Design the clear guard that sits inside an oven door, behind its window, and keeps hands and knocks off a hot glass pane. The user looks through it at the load.

Measured from the window's centre: the window in the steel door skin is 330 x 270 with R22 corners. On the skin's inner face stand six M4 studs, at x = 0 and ±150, y = ±148; each has a foot 5.5 mm in diameter and 1 mm high. Separate steel strips and nuts on these studs hold the guard against the skin.

The pane comes as near as 14 mm to the skin. Other door parts leave an area of 400 x 350 free. Allow for 100 °C on the guard, from a cold start at 20 °C. It is wiped with alcohol. Yearly need: 1,200.

It must be clear, survive a knock and stand 100 °C. Acrylic softens at about that; polycarbonate holds. A flat 3 mm sheet is enough, and leaves an air gap of about 11 mm to the pane at its nearest.

The size is 370 x 320, so it laps the window by 20 mm at the sides and 25 mm above and below, and reaches past the studs. The corners are R6.

Polycarbonate grows several times as much as steel. Over the 211 mm from the middle to a corner stud, 80 K gives 211 x 0.000065 x 80, about 1.1 mm. So the six holes are 8 mm wide, with 1.25 mm of play round the studs' feet. With tight holes the sheet would bow when hot, or crack at the studs.

It is routed from sheet, holes and outline in one setting, with no tool to pay for.

CAD program (CadQuery, mm):

```python
"""Shield."""

import cadquery as cq

SHIELD_W, SHIELD_H, SHIELD_T, SHIELD_R, SHIELD_HOLE, SHIELD_STUD_PITCH = 370, 320, 3, 6, 8, (150, 296)

result = (
    cq.Workplane("XY")
    .box(SHIELD_W, SHIELD_H, SHIELD_T, centered=(True, True, False))
    .edges("|Z")
    .fillet(SHIELD_R)
    .faces(">Z")
    .workplane(origin=(0, 0, SHIELD_T))
    .rarray(SHIELD_STUD_PITCH[0], SHIELD_STUD_PITCH[1], 3, 2)
    .hole(SHIELD_HOLE)  # room to grow when hot
)
```
